- Pivot on which a threaded sleeve rocks by about 8° as its setting rod moves a clamp.
- Datum: the flat face of the steel column that carries the pivot.
- The sleeve sits on a block 30 thick with a 14 mm bore. The block's middle must stand 34 from the column's face.
- The rod pushes or pulls across the pivot with up to 1.02 kN, in line with the block's middle.
- The block must stay on, yet come off for service. Space beyond it is free.
- Outdoors, rarely moved. Two per product, 60 a year.

This is a short cantilever on a welded frame, so S355 bar is strong enough and welds readily. It is turned in one piece.

A foot 26 across and 18.75 long spaces the block from the column and gives the weld a wide ring. The journal is 13.9 across, for the 14 mm bore. Between shoulder and clip it is 30.5 long, which leaves the block 0.25 of play on each side.

At the shoulder the load bends the journal with 1.02 kN × 15.25 mm = 15.6 N·m, or 59 MPa. A 12 mm groove takes an E-clip, so the sleeve comes off with no thread to undo. The end stands 4 mm past the block's space to back up the groove, and is chamfered by 0.5 to lead the block on.

The model, in build123d:

```python
"""Sleeve stud."""

from build123d import *

COLUMN = 120
ROD_Y = 94  # from the column's middle to the rod's axis, in line with the block's middle
BLOCK = (50, 30, 25)
STUD_D = 13.9
STUD_FOOT = 26
STUD_CLIP = 12
END_PLAY = 0.25
EDGE = 0.5  # lead-in on turned ends
CLIPS = {7: (14, 0.9), 10: (20, 1.2), 12: (23, 1.3), 19: (37, 1.75)}
CLIP_PLAY, CLIP_END = 0.05, 4  # in the groove; from the groove to the pin's end
STUD_SHOULDER = ROD_Y - BLOCK[1] / 2 - END_PLAY - COLUMN / 2
STUD_GRIP = STUD_SHOULDER + BLOCK[1] + 2 * END_PLAY
STUD_GROOVE, STUD_END = STUD_GRIP + CLIPS[STUD_CLIP][1] + CLIP_PLAY, STUD_GRIP + CLIP_END


def half_section(*corners):
    """The half section of a turned piece, from (diameter, z) corners."""
    with BuildSketch(Plane.XZ, mode=Mode.PRIVATE) as section:
        Polygon(*[(d / 2, z) for d, z in corners], align=None)
    return section.sketch


def round_edges(part):
    return part.edges().filter_by(GeomType.CIRCLE)


with BuildPart() as stud:
    revolve(half_section((0, 0), (STUD_FOOT, 0), (STUD_FOOT, STUD_SHOULDER), (STUD_D, STUD_SHOULDER), (STUD_D, STUD_GRIP), (STUD_CLIP, STUD_GRIP), (STUD_CLIP, STUD_GROOVE),
                         (STUD_D, STUD_GROOVE), (STUD_D, STUD_END), (0, STUD_END)), Axis.Z)
    chamfer(round_edges(stud).sort_by(Axis.Z)[-1], EDGE)

result = stud.part
```
